- Joins one swivel castor to a corner of the welded steel frame under a robot's stand.
- Datum: the frame's outer corner, seen from below. The two tubes that meet there are 30 mm wide and level with each other.
- The castor's top plate is 100 x 85 x 3 mm. Its centre lies 55 mm from one outer edge and 50 mm from the other. It has holes for M8 on 80 x 60 mm, with the 80 along the 55 mm direction.
- The wheel trails 34 mm from the swivel axis, in any direction.
- Load: 520 N upward, when 106 kg rocks on two castors.
- Used indoors, rolled over door sills.
- 200 a year.

The pad has to weld to the frame and hold threads, so it is S235 plate, cut by laser, with its holes drilled in a jig.

The threads set the thickness. An M8 x 12 screw through the 3 mm castor plate reaches 9 mm in. Three of the four holes lie under the tubes, so a 10 mm pad takes the whole thread and the screw still ends 1 mm short of the tube.

That is ample for bending. With the wheel trailing inward, the load acts 25 + 34 = 59 mm from the tube's inner edge: 520 N x 59 mm over a section 100 mm wide gives 18 MPa.

At 110 x 100 mm the pad's outer edges are flush with the frame, and it shows 5 and 7.5 mm round the castor's plate. The corners have a 4 mm radius. It is painted after welding.

The model, in FreeCAD:

```python
"""Castor pad. The origin is the middle of its underside, on which the castor's plate seats; x runs along the brief's 55 mm direction, and z up to the tubes."""

import FreeCAD as App
import Part
from FreeCAD import Vector

Z = Vector(0, 0, 1)

PAD = (110, 100, 10)
CASTOR_HOLES = (80, 60)
CASTOR_SCREWS = [Vector(a * CASTOR_HOLES[0] / 2, b * CASTOR_HOLES[1] / 2, 0) for a in (-1, 1) for b in (-1, 1)]
d = 8  # ISO 261; every machine screw is class 10.9 or better and goes in with medium thread locker


def drill(shape, points, way, d, depth):
    """Cuts holes that start at the points and run against way."""
    return shape.cut([Part.makeCylinder(d / 2, depth, p, way * -1) for p in points])


pad = Part.makeBox(*PAD, Vector(-PAD[0] / 2, -PAD[1] / 2, 0))
corners = [e for e in pad.Edges if e.BoundBox.ZLength > PAD[2] / 2]
pad = pad.makeFillet(4, corners)
pad = drill(pad, CASTOR_SCREWS, Z * -1, d, PAD[2])

result = pad
Part.show(result)
```
